This block carries one end of a belt conveyor's drive roller and finishes off the rail. Datum: the roller's axis where it crosses the rail's inner face; "back" is toward the tail.

- Rail: 30 mm thick and 70 mm high, centred on the axis, ending 35 mm back. Its inner face has slots 18 mm above and below the axis.
- Bearing: 17 × 35 × 10 mm, tight on the turning shaft, its inner side level with the datum. The shaft ends 11 mm outboard. The shaft is held endways between this bearing's housing and the opposite one, so leave 0.5 mm outboard here for errors in frame width.
- Roller: its end turns 6 mm inboard.
- Nip guard: screwed on inboard at 48 and 73 mm back, 18 mm above the axis. Its plate passes over the block's inner side, with its underside 31 mm above the axis.
- Bed: ends 90 mm back.

The belt pulls the roller back with an estimated 600 N, half of it here, at 56 rpm. Washing water must not collect round the bearing. Twelve a year.

The bearing's seat and the face that meets the rail must be true to each other, so the block is milled from 6061-T6, then anodised. At twelve a year a casting would not repay its pattern.

The body butts on the rail's end, so the belt's pull goes straight into the rail and not through the screws. A 5 mm tongue laps the rail's inner face and has four 6.6 mm holes on the slots. It stays 1 mm from the roller. At 56 mm high it passes 3 mm under the guard's plate.

The 35 mm seat is a sliding fit, since the bearing is tight on the shaft. Its floor lies 10.5 mm outboard, which gives the 0.5 mm of float. Behind it a 30 mm recess, 3 mm deep, clears the shaft's end. Bearing pressure is only 300 / (35 × 10) = 0.9 MPa.

The outer wall is closed except for a 4 mm hole, 16 mm below the axis, that vents and drains the seat. Its lower edge lies 18 mm below the axis, 0.5 mm under the seat's bottom at 17.5 mm; a hole 12 mm below the axis would leave washing water standing 3.5 mm deep behind the bearing. It is drilled 20 mm deep from outside, so that it ends at the bearing's outer side and grooves only the last 0.5 mm of the seat, behind the bearing. The nose is rounded to the rail's 70 mm height.

CAD program (OpenSCAD, mm):

```openscad
// Near head block. The drive shaft is located between the floors of the two seats; this one is deeper, so that the frame's width cannot load the balls.

$fn = 96;

GRID = 30;
LENGTH = 1500;
RAIL_H = 70;
RAIL_X1 = 680;
RAIL_SLOT = 18;
NOSE_X = (LENGTH - RAIL_H) / 2;
TONGUE_T = 5;
TONGUE_H = 56;
TONGUE_L = 50;
TONGUE_HOLES = [13, 38];
BEARING_D = 35;
BEARING_W = 10;
BEARING_RELIEF = 30;
BEARING_ROOM = 3;
BEARING_FLOAT = 0.5;
DRAIN_D = 4;
DRAIN_DROP = 16;
CLEAR_6 = 6.6;
LEAD_IN = 0.8;
eps = 0.01;

// A rod that runs along +y from start.
module rod(d, start, length) {
    translate(start)
        rotate([-90, 0, 0])
            cylinder(d = d, h = length);
}

// A round nose about the origin with a straight tail to x = end, from y = 0 to y = thick.
module nose(high, end, thick) {
    rotate([-90, 0, 0])
        linear_extrude(thick) {
            circle(d = high);
            translate([min(end, 0), -high / 2])
                square([abs(end), high]);
        }
}

// A round nose about the origin that butts on the rail at x = rail_end, with a tongue that laps the rail's inner face, y = 0.
module end_block(rail_end) {
    way = sign(rail_end);
    difference() {
        union() {
            nose(RAIL_H, rail_end, GRID);
            translate([0, -TONGUE_T, 0])
                nose(TONGUE_H, rail_end + way * TONGUE_L, TONGUE_T);
        }
        for (x = TONGUE_HOLES, z = [-RAIL_SLOT, RAIL_SLOT])
            rod(CLEAR_6, [rail_end + way * x, -TONGUE_T - eps, z], TONGUE_T + 2 * eps);
    }
}

module head_block(deep) {
    difference() {
        end_block(RAIL_X1 - NOSE_X);
        rod(BEARING_D, [0, -TONGUE_T - eps, 0], TONGUE_T + deep + eps);  // housing seat 6003
        translate([0, -TONGUE_T - eps, 0])
            rotate([-90, 0, 0])
                cylinder(r1 = BEARING_D / 2 + LEAD_IN + eps, r2 = BEARING_D / 2, h = LEAD_IN + eps);
        rod(BEARING_RELIEF, [0, deep - eps, 0], BEARING_ROOM + eps);
    }
}

difference() {
    head_block(BEARING_W + BEARING_FLOAT);
    rod(DRAIN_D, [0, BEARING_W, DRAIN_DROP], GRID - BEARING_W + eps);  // vents and drains the blind seat from behind the bearing; this block's z points down
}
```
